To keep a mainspring within its four best turns, a finger on the winding arbor steps a small cross on the barrel once a turn, until the cross blocks it. Design the finger.

- Arbor: 2.4 mm square.
- Cross: centre 7.5 mm from the arbor's, outer radius 4.9 mm, 1.2 mm thick. It has five slots 2.1 mm wide, 60 degrees apart, with their floors 2.35 mm from its centre.
- Four of its arms are hollowed to a radius of 3.65 mm about the arbor. The fifth is full and must end the winding in both directions.
- Between steps the cross may not turn.
- Height available: 1.6 mm.
- A careless hand puts 0.56 N m on the arbor at the end.
- 40 a year, lightly oiled, indoors.

The outline does all the work, so the finger is a flat blank, laser cut from hardened spring steel. It is 1.2 mm thick, like the cross it meets.

A disc of radius 3.5 mm runs in the hollow arms with 0.15 mm of play and locks the cross between steps. The finger reaches 5.0 mm, which leaves 0.15 mm to the slot's floor. Its round tip is 1.6 mm wide in a 2.1 mm slot, so it enters freely despite play in the centres.

The hollow arms' corners come as near as 3.3 mm to the arbor's axis, inside the disc's 3.5 mm. Pockets on both sides of the finger, cut in to 2.4 mm, let them swing through. The depth is for the full arm, whose corners are not cut back and could reach to 7.5 - 4.9 = 2.6 mm from the axis. The full arm cannot pass the disc, and meets the shoulder beyond the pocket. The push there acts about 2.8 mm from the arbor's axis: 560 N mm / 2.8 mm = 200 N, taken by the disc and not by the 1.2 mm neck. About 1.1 mm of steel remains between each pocket and the square hole.

The model, in build123d:

```python
"""Stop finger."""

from build123d import *

STEEL_T = 1.2  # as thick as the cross
LOCK_R = 3.5
FINGER_R = 4.2
FINGER_SQUARE = 2.4
FINGER_NECK = 1.2
FINGER_RELIEF = 1.6
FINGER_ROOT = 2.4

with BuildPart() as finger:
    with BuildSketch():
        Circle(LOCK_R)
        with Locations(*[(FINGER_ROOT + LOCK_R / 2, side * (FINGER_NECK + FINGER_RELIEF) / 2) for side in (-1, 1)]):
            SlotOverall(LOCK_R, FINGER_RELIEF, mode=Mode.SUBTRACT)
        Rectangle(FINGER_R, FINGER_NECK, align=(Align.MIN, Align.CENTER))
        with Locations((FINGER_R, 0)):
            Circle(0.8)
        Rectangle(FINGER_SQUARE + 0.1, FINGER_SQUARE + 0.1, mode=Mode.SUBTRACT)
    extrude(amount=STEEL_T)

result = finger.part
```
